This tub holds a 4 litre dust bag in a mains-powered dock and must stand 18 kPa of suction. Positions are from the centre line and ahead of the dock's rear, heights from four posts with 2.9 screws at ±120/105 and ±130/30. The tub drops through an opening 294 × 184 mm with a bowed front; the trim under its edge lies at height 125.8, the lid's 3 mm gasket starts at 131.5, and the lid, pushed down with 880 N, must bear on the tub with a lip that ends at 128.4 and is held by three pairs of 6 × 2.5 mm magnets along the front, at 0/199.7 and ±60/197.1. The lid's ribs reach down into the tub to 122.5, and their ends, 0.6 mm from its walls, prop them. From below, foam rings meet the floor round the fan's inlet (−80/55.5, bore 44) and the dust riser (118/66, bore 24), and a sensor looks up at 84/66 through a clear film, 12 × 18 × 0.5, glued on the floor's upper face; inside, a 66 × 6 filter covers the fan, and the bag's holder takes screws at 122/89 and 122/43. 200,000 a year.

Flame-retardant ABS, as mains parts lie below, in one deep two-plate mould without slides.

A flat 3 mm floor over a 173 mm span would see roughly 45 MPa, too much for ABS. Seven ribs, 11 mm high and 30 apart, run front to back. Unbroken, each carries 0.54 N/mm at 13 MPa, but the one at 75, with 67 mm of bare floor between it and the side wall, 0.87 N/mm at 19 MPa, about half of ABS's yield; the filter's ring breaks two, to be tested. They continue up the long walls and keep the bag off them, so air reaches the fan. They end 1 mm under the lid's ribs, which prop the walls' upper edges.

A flange 2.6 mm thick rests on the trim. The lid stands on it too, so the push on lid and floor cancels within the tub.

The rim carries a bead only 1 mm wide, which sinks 0.8 mm into the gasket: little area for weak magnets to press. Small ribs on the flange locate them.

Over the fan a ring grips the filter, above a grid of 4 mm slots. The riser's hole is 24.4 mm, and a 6 × 11 slot, which the film seals, lets the sensor see the bag.

The model, in CadQuery:

```python
"""Bag chamber, upright. The posts' tops lie at z = 132 and the dock's rear at y = 280; y runs rearward."""

import math
import cadquery as cq

DRAFT = 0.6
WALL = 2
ROOT_R = 0.6  # roots of ribs and bosses
PILOT, CLEAR, BOSS = 2.3, 3.2, 6.4  # for 2.9 thread-forming screws
SIDES = (1, -1)  # either side of the centre line
DOCK_W = 320
DOCK_FRONT = 70
DOCK_BACK = 280
DOCK_BOW = 700
DOCK_CORNERS = (22, 36)
SHOULDER = 256
LID_Z = 266.5
CHAMBER_Z, CHAMBER_INSET, CHAMBER_POST, TRIM_INSET, TRIM_BACK, TRIM_FOOT = 132, 14, (4, 184), 4.2, 4.4, 1.8
CHAMBER_WALL = 3
RIB_PITCH = 30
LID_RIB = 12
CHAMBER_FLOOR = CHAMBER_Z + CHAMBER_WALL
FLOOR_RIB = 11
WALL_RIB = 5
FLANGE_TOP = SHOULDER + TRIM_FOOT + 2.6
LID_MAGNETS = [(x, DOCK_FRONT + DOCK_BOW - math.sqrt((DOCK_BOW - 10.3) ** 2 - x * x)) for x in (-60, 0, 60)]
CHAMBER_SCREWS = [(side * x, y) for side in SIDES for x, y in ((120, 175), (130, 250))]
RISER_AT = (118, 214)
HOLDER_SCREWS, BAG_SENSOR_AT = [(122, 191), (122, 237)], (84, 214)
FAN_AT = (-80, 224.5)


def prism(sketch, z0, z1):
    """A straight extrusion between two heights."""
    return cq.Workplane(origin=(0, 0, z0)).placeSketch(sketch).extrude(z1 - z0)


def drafted(sketch, z0, z1):
    """An extrusion that has the sketch's size at z0 and narrows toward z1."""
    body = cq.Workplane().placeSketch(sketch).extrude(abs(z1 - z0), taper=DRAFT)
    if z1 < z0:
        body = body.mirror("XY")
    return body.translate((0, 0, z0))


def peg(x, y, d, z0, z1):
    """A round boss, or a core pin, that is d across at z0 and narrows toward z1."""
    height = abs(z1 - z0)
    return cq.Workplane(obj=cq.Solid.makeCone(
        d / 2, d / 2 - math.tan(math.radians(DRAFT)) * height, height, cq.Vector(x, y, z0), cq.Vector(0, 0, z1 - z0)
    ))


def inside_corners(body):
    """The edges along which two faces meet in a sharp inside corner."""
    solid = body.solids().val()

    def is_inside_corner(edge):
        faces = edge.ancestors(solid, "Face").Faces()
        middle = edge.positionAt(0.5)
        a, b = faces[0].normalAt(middle), faces[-1].normalAt(middle)
        return a.dot(b) < 0.85 and solid.isInside(middle + (a - b) * 0.01)

    return body.edges().filter(is_inside_corner)


def dock_outline(inset, short=0):
    """Bowed in front, with small corners there and larger ones behind."""
    half, r = DOCK_W / 2 - inset, DOCK_BOW - inset
    corner = DOCK_FRONT + DOCK_BOW - math.sqrt(r * r - half * half)
    back = DOCK_BACK - inset - short
    return (
        cq.Sketch()
        .arc((-half, corner), (0, DOCK_FRONT + inset), (half, corner))
        .segment((half, back))
        .segment((-half, back))
        .close()
        .assemble()
        .vertices(">Y")
        .fillet(DOCK_CORNERS[1] - inset)
        .reset()
        .vertices("<Y")
        .fillet(max(DOCK_CORNERS[0] - inset, 3))
        .reset()
    )


flange, rim, ribs_top, inner, (x, y) = SHOULDER + TRIM_FOOT, LID_Z - 3.6, CHAMBER_FLOOR + FLOOR_RIB, CHAMBER_INSET + CHAMBER_WALL, FAN_AT

chamber = (
    drafted(dock_outline(CHAMBER_INSET), flange, CHAMBER_Z)
    .faces("<Z").edges().fillet(1.5 * CHAMBER_WALL)
    .union(prism(dock_outline(TRIM_INSET + WALL + ROOT_R + 0.2, TRIM_BACK), flange, FLANGE_TOP))
    .union(drafted(dock_outline(CHAMBER_INSET), FLANGE_TOP, rim))
)
chamber = inside_corners(chamber).fillet(ROOT_R)
room = drafted(dock_outline(inner), rim, CHAMBER_FLOOR).faces("<Z").edges().fillet(CHAMBER_WALL / 2)
chamber = chamber.cut(room)

# ribs run across the floor and up the long walls; they stiffen both and keep the bag off them
low, high = CHAMBER_FLOOR - 0.5, LID_Z - LID_RIB - 1
within = prism(dock_outline(inner - 0.5), low, high).cut(drafted(dock_outline(inner + WALL_RIB - 1), LID_Z, ribs_top))
ribs = (
    cq.Workplane(origin=(0, 175, low))
    .pushPoints([(a, 0) for a in range(-105, 76, RIB_PITCH)])
    .rect(2 * 1.7, 230)
    .extrude(high - low, taper=DRAFT)
    .intersect(within)
)
chamber = inside_corners(chamber.union(ribs)).fillet(CHAMBER_WALL / 4)

# a narrow bead, which the magnets can press into the gasket
bead = prism(dock_outline(CHAMBER_INSET + 1.3), rim, LID_Z - 2.2).cut(
    prism(dock_outline(CHAMBER_INSET + 2.3), rim, LID_Z - 2.2)
)
magnet_seats = (
    cq.Workplane(origin=(0, 0, FLANGE_TOP))
    .pushPoints([(a + way * (3.1 + 4.4) / 2, b) for a, b in LID_MAGNETS for way in SIDES])
    .rect(4.4 - 3.1, 4)
    .extrude(1.6, taper=DRAFT)
)
chamber = chamber.union(bead).union(magnet_seats)

# the post that takes the sprue, bosses of the bag holder, the outlet filter's ring
chamber = chamber.union(peg(*CHAMBER_POST, 4.4, CHAMBER_Z, CHAMBER_Z - 7))
for a, b in HOLDER_SCREWS:
    chamber = chamber.union(peg(a, b, BOSS, CHAMBER_Z, CHAMBER_Z - 7))
plate = cq.Workplane(origin=(x, y, CHAMBER_FLOOR - 5)).rect(100, 100).extrude(5)
ring = (
    plate.union(peg(x, y, 69, CHAMBER_FLOOR, ribs_top))
    .edges("%CIRCLE").edges("<Z").fillet(ROOT_R)
    .cut(plate)
)
bore = peg(x, y, 64.2, ribs_top, CHAMBER_FLOOR).faces("<Z").edges().fillet(ROOT_R)
chamber = chamber.union(ring).cut(bore)

# openings in the floor
riser = cq.Workplane(origin=(*RISER_AT, CHAMBER_Z)).circle(24.4 / 2).extrude(CHAMBER_WALL)
screws = cq.Workplane(origin=(0, 0, CHAMBER_Z)).pushPoints(CHAMBER_SCREWS).circle(CLEAR / 2).extrude(CHAMBER_WALL)
pilots = cq.Workplane(origin=(0, 0, CHAMBER_Z - 6)).pushPoints(HOLDER_SCREWS).circle(PILOT / 2).extrude(CHAMBER_WALL + 6)
sensor = cq.Workplane(origin=(*BAG_SENSOR_AT, CHAMBER_Z)).rect(6, 11).extrude(CHAMBER_WALL).edges("|Z").fillet(2)
chamber = chamber.cut(riser).cut(screws).cut(pilots).cut(sensor)
for b in (-15, -9, -3, 3, 9, 15):
    width = 2 * math.sqrt(21 ** 2 - (abs(b) + 2) ** 2)
    chamber = chamber.cut(cq.Workplane(origin=(x, y + b, CHAMBER_Z)).rect(width, 4).extrude(CHAMBER_WALL))

result = chamber
```
